A driverless shelf lifter shows its state by a blue light at each corner. This is the right-hand one, seen from the front and the side. Heights are from the floor, radii from the vehicle's vertical axis.

- It sits on a black panel: a cone of radius 544 at height 25, leaning in 3°, that runs into a flat side 414 from the centre plane over a 17 mm rounding.
- The panel reaches from height 60 to 191.
- One LED shines through a 7 mm hole at height 126, 47.5° from the nose.
- The left-hand light must look like its mirror image. Three push buttons up to 44 mm across sit beside that one at height 126, 26° to 39° from the nose.
- It gets knocks and cleaning, but carries no load.
- 200 a year.

The light has to glow round a corner and leave room for buttons in its mirror image. That gives a C that opens toward the nose: a back about 44 mm wide over the hole, and two arms that narrow from about 19 to 17 mm. The gap between the arms is about 78 mm at the back, so a 44 mm button fits.

Opal blue acrylic is moulded in a small aluminium tool. A single LED can't light the C: in a clear lens, light that enters the back from the hole leaves through the parallel front, in a spot about 13 mm wide, and the arms, which reach some 225 mm toward the nose, stay dark. So the back has a groove 10 mm wide and 2.5 mm deep for 8 mm blue LED tape, and the opal acrylic blurs its LEDs into a line. The groove follows both arms and climbs the back twice, over the hole and on the flat: a single run over the hole would leave over 30 mm of the back dark, round the corner. The 19 mm between the two runs glow more weakly. The lens is moulded 5 mm thick throughout, so it cools evenly; the groove is milled afterwards and leaves 2.5 mm in front of the tape. The back follows the cone, the rounding and the flat with 0.15 mm for glue. A glued rim about 3 mm wide closes the groove all round.

Two other designers are asked to follow. The wiring's designer is asked to put tape in place of the LED: 24 V, 5 W/m, at most 2 mm thick, with an LED about every 2 mm. Each light takes two lengths of 200 mm and two of 100, joined by wires at the corners, with the lead through the 7 mm hole. That is 3 W a light, or 0.5 A for all four. The left-hand light's designer is asked for the same groove, mirrored, and the same acrylic.

The mould opens along a line 60° from the nose. Seen from there no part of the curved piece is undercut, so the tool needs no slides. The edges have 0.6° of draft. At about 116 mm high, from 68 to 184, the light stays inside the panel.

The part in build123d (millimetres):

```python
"""Corner light right. Z is up from the floor; X is the way the mould opens, 60° from the nose."""

import math
from build123d import *

DRAFT = 3  # on all thermoformed walls
LEAN = math.tan(math.radians(DRAFT))
HEM = 25  # ground clearance of every shell
BOND = 0.15  # glue line under bonded panels; on metal it is an elastic bead of 0.5
LIFTER_R = 541
LIFTER_HALF = 411
LIFTER_PANEL = 3
LIFTER_CROWN = [(198, 0), (220, 17), (252, 140)]  # z of each crease, and how far inside the wall's top it lies
LAMP_Z = (67, 185)
LAMP_BAR = 17
LAMP_PROUD = 5
TAPE_GROOVE, TAPE_RIM = (10, 2.5), 4  # width and depth, for 8 mm LED tape; its distance from the C's edges, and its corner radius
LAMP_VIEW, LAMP_SPAN = 60, (-322, -126, -80)  # degrees from the nose; tips, throat and back of the C, seen from there
PANEL_FACE = LIFTER_PANEL + 0.2  # these large panels have a wider glue line
LAMP_SEAT = PANEL_FACE + BOND
FORE = (1, 0, 0)
CUT, KEEP = Mode.SUBTRACT, Mode.INTERSECT


def turn(angle):
    return Rot(0, 0, angle)


def shifted(points, by, closed=True):
    """The corners of a line or polygon after each side has moved to its left."""
    out = []
    for k, p in enumerate(points):
        here, before, after = (Vector(*q[:2]) for q in (p, points[k - 1], points[(k + 1) % len(points)]))
        sides = [here - before] * (closed or k > 0) + [after - here] * (closed or k < len(points) - 1)
        a, b = (Vector(-s.Y, s.X).normalized() for s in (sides[0], sides[-1]))
        out.append(tuple(here + (a + b) * (by / (1 + a.dot(b))))[:2])
    return out


def outline(points, inset=0):
    """A sketch of a polygon (x, y) or (x, y, corner radius), anticlockwise where it is inset."""
    places = shifted(points, inset)
    area = sum(a[0] * b[1] - a[1] * b[0] for a, b in zip(places, places[1:] + places[:1]))
    with BuildSketch() as sketch:
        Polygon(*(places if area > 0 else places[::-1]), align=None)
        for p, place in zip(points, places):
            if len(p) > 2 and p[2]:
                fillet(sketch.vertices().sort_by_distance((*place, 0))[0], max(p[2] - inset, 1))
    return sketch.sketch


def pad(sketch, z0, z1, on=Plane.XY, mode=Mode.ADD):
    """Extrudes a sketch between two heights over a plane."""
    extrude(on.offset(z0) * sketch, amount=z1 - z0, dir=on.z_dir, mode=mode)


def prism(points, z0, z1, on=Plane.XY, mode=Mode.ADD):
    pad(outline(points), z0, z1, on, mode)


def turned(*rows, on=Plane.XY, mode=Mode.ADD):
    """Revolves a section of (diameter, z) or (diameter, z, corner radius) about the plane's Z."""
    section = on.location * (Plane.XZ * outline([(row[0] / 2, *row[1:]) for row in rows]))
    revolve(section, Axis(on.origin, on.z_dir), mode=mode)


def hollowed(skin, wall, over=0):
    """Adds the wall that lies under a skin; over lifts it off that skin, for a panel that is bonded on top."""
    add(skin(-over))
    add(skin(wall - over, 5), mode=CUT)


def flatted(radius, half, crown, blend, wall, below):
    """A drafted round body with a crown of creases and, at half, two flats, rounded where they meet."""
    top = radius - (crown[0][0] - HEM) * LEAN
    line = [(radius + below * LEAN, HEM - below), *((top - inset, z) for z, inset in crown), (0, crown[-1][0])]
    line = shifted(line, wall, closed=False)
    with BuildPart() as body:
        turned((0, line[0][1]), *((2 * r, z, blend + 4 - wall) if 0 < k < len(line) - 1 else (2 * r, z) for k, (r, z) in enumerate(line)),
               on=Plane(turn(90)))
        if half:
            flat = half - wall / math.cos(math.radians(DRAFT))
            prism([(side * (flat - rise * LEAN), HEM + rise) for side, rise in ((1, -100), (1, 400), (-1, 400), (-1, -100))], -700, 700, Plane.YZ, KEEP)
            flats = [f for f in body.faces().filter_by(GeomType.PLANE) if abs(f.normal_at().Y) > 0.9]
            fillet([e for f in flats for e in f.edges() if e.center().Z > line[0][1] + 1], blend - wall)
    return body.part


def lifter_skin(wall=0, below=0):
    return flatted(LIFTER_R, LIFTER_HALF, LIFTER_CROWN, 14, wall, below)


def right_lamp_skin(wall=0, below=0):
    return lifter_skin(wall, below).rotate(Axis.Z, LAMP_VIEW)


skin = right_lamp_skin
side = -1

(low, top), (tips, throat, back) = LAMP_Z, (side * y for y in LAMP_SPAN)
letter = outline([(tips, low), (back, low, 8), (back, top, 8), (tips, top), (tips, top - LAMP_BAR), (throat, top - LAMP_BAR - 4, 10),
                  (throat, low + LAMP_BAR + 4, 10), (tips, low + LAMP_BAR)])
(width, depth), rim = TAPE_GROOVE, TAPE_RIM
end, front, rear = tips + side * rim, throat + side * rim, back - side * rim
with BuildPart() as groove:  # along both arms, and up the back over the hole and on the flat
    add(skin(-LAMP_SEAT - depth))
    prism([(end, low + rim, rim), (rear, low + rim, rim), (rear, top - rim, rim), (end, top - rim, rim), (end, top - rim - width, rim),
           (front, top - rim - width), (front, low + rim + width), (end, low + rim + width, rim)], 420, 570, Plane.YZ, KEEP)
    prism([(y, z) for y, z in ((front + side * width, low + rim + width), (rear - side * width, low + rim + width),
                               (rear - side * width, top - rim - width), (front + side * width, top - rim - width))], 420, 570, Plane.YZ, CUT)
with BuildPart() as lens:
    hollowed(skin, LAMP_PROUD, LAMP_SEAT + LAMP_PROUD)
    extrude(Plane.YZ.offset(420) * letter, amount=150, dir=FORE, taper=0.6, mode=KEEP)
    add(groove.part, mode=CUT)  # milled after moulding

result = lens.part
```
